In an autosampler tray, a turret turns on a fixed plastic spindle. This part must take out the sideways play between them and pass a spring's force on to the turret. Heights count from the turret's bearing face, z=0.
- Spindle: tapers from 30.29 mm at z=0 to 30.13 mm at z=8. A key on it, 2 mm wide at z=0 and 1.84 mm at its top, reaches radius 16.2 and ends at z=7.5.
- Turret hub: glass-filled PBT, bore 33.6 mm, opening upwards at 45° from 33.7 mm at z=4 to 36.5 mm at z=5.4.
- Spring: 38 mm outside, 10.5 mm long when fitted, about 26 N (1.5 N/mm × 17.5 mm). It pushes up against a fixed ring, 42 mm across, with its underside at z=18.
- The spring must not be twisted as the turret turns by 352° and back.
- The turret may lift by 0.5 mm at most.
- No oil or grease.
- 3,000 a year.

A plain bush would need clearance to turn, and that clearance is the play to be removed. I use a slit cone instead. The spring pushes it down into the hub's 45° seat, which squeezes it onto the spindle.

Its bore has only 0.03 to 0.04 mm to close, so the slit narrows by about 0.1 mm. The slit is 3 mm wide at the bottom and also takes the spindle's key, with some 1 mm to spare, or 0.9 mm once the cone has closed. So the washer follows the hub by some 3° at most, which does the spring no harm, then stands still with it, and the hub slides round the cone. Below the cone a sleeve stays 0.35 mm clear of the hub's bore, so that only the cone guides.

A slit of 2.2 mm would be too narrow. The last 0.1 mm beside the key would let the bore close by only 0.1 / π = 0.03 mm more, but two moulded diameters of 30 mm can easily lie 0.1 mm further apart, which takes 0.3 mm of slit. The slit would then pinch the key and leave play. The 0.9 mm that the wider slit keeps is three times what this takes.

The spring stands on a 1.5 mm floor inside a rim 38.6 mm wide, which centres it. The rim ends at z=17.7, 0.3 mm under the fixed ring, and stops the turret if it is lifted.

A gap of 0.5 mm would be too much. On its 45° seat the cone sinks by half of what the bore closes: 0.02 mm at the nominal sizes, and 0.07 mm if the diameters lie 0.1 mm further apart. The turret could then lift by 0.57 mm. With the gap of 0.3 mm this is 0.37 mm. Even if the slit closed right up to the key, the cone would sink by 0.16 mm and the lift would be 0.46 mm.

Acetal slides without grease and flexes enough to close. The piece is injection moulded, slit included.

The part in build123d (millimetres):

```python
"""Cup washer. The spring wedges its slit cone between spindle and turret, which so runs without play; its rim meets the fixed ring if the turret lifts.
Here z=0 is the underside of the spring's floor, 6 mm above the turret's bearing face."""

from build123d import *

CUT = Mode.SUBTRACT
DRAFT = 0.6


def outline(points, radius=0, grow=0):
    """A polygon, grown all round and with rounded corners."""
    with BuildSketch() as sketch:
        Polygon(*points, align=None)
        if grow:
            offset(amount=grow, kind=Kind.INTERSECTION)
        if radius:
            fillet(sketch.vertices(), radius)
    return sketch.sketch


def rectangle(x0, x1, y0, y1, radius=0, grow=0):
    return outline([(x0, y0), (x1, y0), (x1, y1), (x0, y1)], radius, grow)


def pad(sketch, z0, z1, angle=DRAFT, mode=Mode.ADD):
    """Extrudes a sketch from z0 to z1; its sides lean in by the draft angle."""
    solid = Solid.extrude(sketch.face(), (0, 0, z1 - z0))
    if angle:
        solid = solid.draft(solid.faces().sort_by(Axis.Z)[1:-1], Plane.XY, angle if z1 > z0 else -angle)
    return add(Pos(0, 0, z0) * solid, mode=mode)


def turned(points, mode=Mode.ADD):
    """Revolves a profile of (radius, height) about Z."""
    return add(Solid.revolve(Plane.XZ * outline(points).face(), 360, Axis.Z), mode=mode)


with BuildPart() as washer:
    turned([(15.1, 0), (15.16, -5.5), (16.45, -5.5), (16.5, -2.35), (18.85, 0), (20.9, 0), (20.75, 11.7), (19.45, 11.7), (19.3, 1.5), (15.15, 1.5)])
    pad(rectangle(0, 22, -1.5, 1.5), -5.5, 12, mode=CUT)  # takes the spindle's key, with room to close

result = washer.part
```
